A satellite receiver with a built-in compass, 50 mm across and 35 g, has to stand above a drone's other electronics, where it sees the sky and is away from the power leads. Four M3 standoffs rise to one height at (±46, ±20) mm from the middle of the receiver, which is taped down; landings reach 3 g, and 150 shelves are needed a year.

At 3 g the receiver weighs about 1 N, so strength settles nothing here. The compass does: the shelf must not be magnetic. I take 2 mm phenolic laminate, which also lets radio signals through, and rout it flat.

The outline is 104 × 52 mm with 6 mm corners. That puts 6 mm from each screw's centre to the edge and leaves 1 mm round the receiver at front and back. The holes are 3.4 mm, so four standoffs that lean slightly still take their screws.

Between the receiver's rim at 25 mm and the standoffs at 46 mm the sheet carries next to nothing. A window of 14 × 26 mm on each side takes it out and leaves 13 mm wide strips in front and behind.

The model, in build123d:

```python
"""Antenna shelf."""

from build123d import *

M3_CLEAR = 3.4
UPPER_T = 2
SHELF_POSTS = (92, 40)
SHELF, SHELF_WINDOW, SHELF_WINDOW_PITCH = (104, 52, 6), (14, 26, 5), 70


def four(pitch):
    """The corners of a centred rectangle."""
    return [(sx * pitch[0] / 2, sy * pitch[1] / 2) for sy in (-1, 1) for sx in (-1, 1)]


with BuildPart() as part:
    with BuildSketch():
        RectangleRounded(*SHELF)
        with GridLocations(SHELF_WINDOW_PITCH, 0, 2, 1):
            RectangleRounded(*SHELF_WINDOW, mode=Mode.SUBTRACT)
    extrude(amount=UPPER_T)
    with Locations(four(SHELF_POSTS)):
        Hole(M3_CLEAR / 2)

result = part.part
```
